An angle sensor reads a magnet at the tail of a servo's output shaft. The carrier joins the two, and any slip or play would show as a false angle.

The shaft has a shoulder, Ø5, which is the datum. Behind it stands a tail of 4.02, 6 mm long. The sensor's face is 16.75 mm behind the shoulder, on the shaft's axis. It needs the magnet, Ø6 x 2.5 and magnetised across its diameter, about 1 mm away.

On its way the carrier passes a fixed hole of Ø8.4 (up to 1.5 mm from the datum) and another of Ø10 (8 to 12 mm). It turns at up to 46 rpm in dry air and carries no load but the magnet. Quantity: 600 a year.

The magnet's field must reach the sensor, so the carrier is non-magnetic: brass, which also turns quickly from bar.

Its outside is a plain Ø8, 0.2 clear of the tighter hole. A 4.00 bore is pressed on the 4.02 tail until the front face meets the shaft's shoulder. That sets the magnet's distance without adjustment. The bore is 7.5 deep, so the 6 mm tail never touches its end.

Length is 15.2. The rear seat, 6.05 x 2, centres the magnet and leaves 0.05 for glue. The magnet stands out by 0.5, so its face lies at 15.7, 1.05 from the sensor. Between the two bores the piece stays solid. A small chamfer at the front starts the press.

The part in CadQuery (millimetres):

```python
"""Magnet carrier."""

import math
import cadquery as cq

DRILL_POINT = 140
SMALL_BREAK = 0.1
CARRIER_BORE_D = 4
CARRIER_D, CARRIER_BORE, CARRIER_LENGTH = 8, 7.5, 15.2
MAGNET_D = 6
MAGNET_SEAT = 2
MAGNET_PLAY = 0.05


def half_section(*points):
    """The half section of a round piece, from (diameter, z) corners."""
    return cq.Workplane("XZ").polyline([(d / 2, z) for d, z in points]).close()


def point_length(d):
    return d / 2 / math.tan(math.radians(DRILL_POINT / 2))


bore, seat, end = CARRIER_BORE_D, MAGNET_D + MAGNET_PLAY, -CARRIER_LENGTH
carrier = half_section(
    (0, -CARRIER_BORE - point_length(bore)), (bore, -CARRIER_BORE), (bore, -SMALL_BREAK), (bore + 2 * SMALL_BREAK, 0), (CARRIER_D, 0),
    (CARRIER_D, end), (seat, end), (seat, end + MAGNET_SEAT), (0, end + MAGNET_SEAT),
).revolve(360, (0, 0, 0), (0, 1, 0))

result = carrier
```
